A soft silicone boot (20 Shore A) covers the root of a robot's thumb. Its lip hooks only 0.65 mm behind the rim of a nylon shell and would fold inwards and slip out. This part keeps the lip pressed against the rim.

- It lies inside the lip, in one plane. From the centre, the lip's inside is 20.35 mm high above and below and 18.35 mm wide to each side, a full oval that passes through 14.3 mm across, 15.9 mm up.
- A ridge of 0.45 mm in the silicone keeps it from sliding inwards.
- At the middle of the bottom, the hand's worm housing lies 0.6 mm above the lip's inside. Within 6 mm to either side of there, it leaves no room for a wire.
- It travels inside the boot during assembly, and a fitter seats it by hand through the open back of the hand.
- Indoor use. 200 a year, with no money for a special tool.

A closed ring could not be made smaller to get past the ridge. An open one can be pinched, and springs out again by itself. I bend it from 1.2 mm stainless spring wire, which needs no tool of its own and no weld.

Each half has four bends, which follow the oval: 43 mm radius over the crown, 12.4 mm round the shoulder, 53 mm down the side and 12.4 mm again round the lower shoulder. At the crown the wire's outside reaches 20.6 mm, so it presses 0.25 mm into the silicone. At the sides it reaches 18.4 mm and just touches.

The fourth bend is there for the lower part of the lip. A ring that ended with its sides, 9.0 mm below the centre, would grip past the middle of the oval, but 46 mm of the lip's 128 mm could still fold inwards and slip out. With 65 degrees more round the lower shoulder, the ends stop 18.9 mm below the centre and stand 16 mm apart. That is 1.8 mm clear, at each end, of the 6 mm where the worm housing leaves no room. Only the 16 mm of lip between the ends has no wire behind it. In the middle of that gap the housing stops the lip after 0.6 mm, when 0.05 mm of its 0.65 mm hook is still behind the rim.

The model, in build123d:

```python
"""Boot ring, about the centre of the lip. y points down, so the crown is at -y."""

import cmath
import math
from build123d import *

RING_WIRE, RING_CROWN, RING_BENDS = 1.2, 20, [(9, 43), (71, 12.4), (20, 53), (65, 12.4)]  # the last bend ends clear of the worm housing


def turned(point, angle):
    return complex(*point) * cmath.rect(1, math.radians(angle))


def ring_arcs():
    """One half of the boot ring, as (start, middle, end) of each bend."""
    arcs, at, heading = [], -RING_CROWN * 1j, 0
    for angle, radius in RING_BENDS:
        centre = at + turned((0, radius), heading)
        arcs.append([centre - turned((0, radius), heading + angle * t) for t in (0, 0.5, 1)])
        at, heading = arcs[-1][-1], heading + angle
    return arcs


path = Wire([Edge.make_three_point_arc(*((side * p.real, p.imag) for p in arc)) for side in (-1, 1) for arc in ring_arcs()])
with BuildPart() as ring:
    with BuildSketch(Plane(path @ 0, z_dir=path % 0)):
        Circle(RING_WIRE / 2)
    sweep(path=path)

result = ring.part
```
